- Check flap inside a vacuum robot's dust bin: air pushes it open, and it falls shut so that dust stays in when the bin is taken out.
- Opening: 43 mm wide and 18 mm high, corners of 2 mm, in a flat upright wall. Its lower edge is the datum, z 0.
- The flap is fixed to the wall's inner face above the opening. A deck with a rounded corner leaves flat wall up to z 23.5.
- Suction available is 3,000 Pa; the flap should use little of it and open about 35 degrees.
- Dust, hair, occasional rinsing.
- One per bin, 120,000 a year.

A separate hinge would clog with hair, so the flap bends itself. A rectangle of 1 mm EPDM, die cut from sheet, is enough, and EPDM stands rinsing.

It measures 48 × 25 mm with 2 mm corners. That laps the opening by 2.5 mm at the sides and below, and by 4.5 mm above. The top 3 mm are bonded to the wall and 22 mm hang free.

With a modulus of 5 MPa the strip's stiffness EI is about 20 N mm². Air presses only on the opening, whose lower edge lies 19.5 mm below the bond. At 230 Pa the load is 0.0099 N per mm of height, and the tip's slope is about 0.0099 × 19.5³ / (6 × 20) = 0.61 rad, or 35 degrees. This costs about 8% of the suction, an estimate to be tested.

CAD program (CadQuery, mm):

```python
"""Inlet flap, drawn flat about its middle: x is its width, y its height, z its thickness.

On the wall its middle lies 10 mm above the opening's lower edge.
"""

import cadquery as cq

DUCT_HALF = 21.5
INLET_Z = (30, 48)

INLET_FLAP = (2 * DUCT_HALF + 5, INLET_Z[1] - INLET_Z[0] + 7, 1)

flap = (
    cq.Workplane("XY")
    .box(*INLET_FLAP, centered=(True, True, False))
    .edges("|Z")
    .fillet(2)
)

result = flap
```
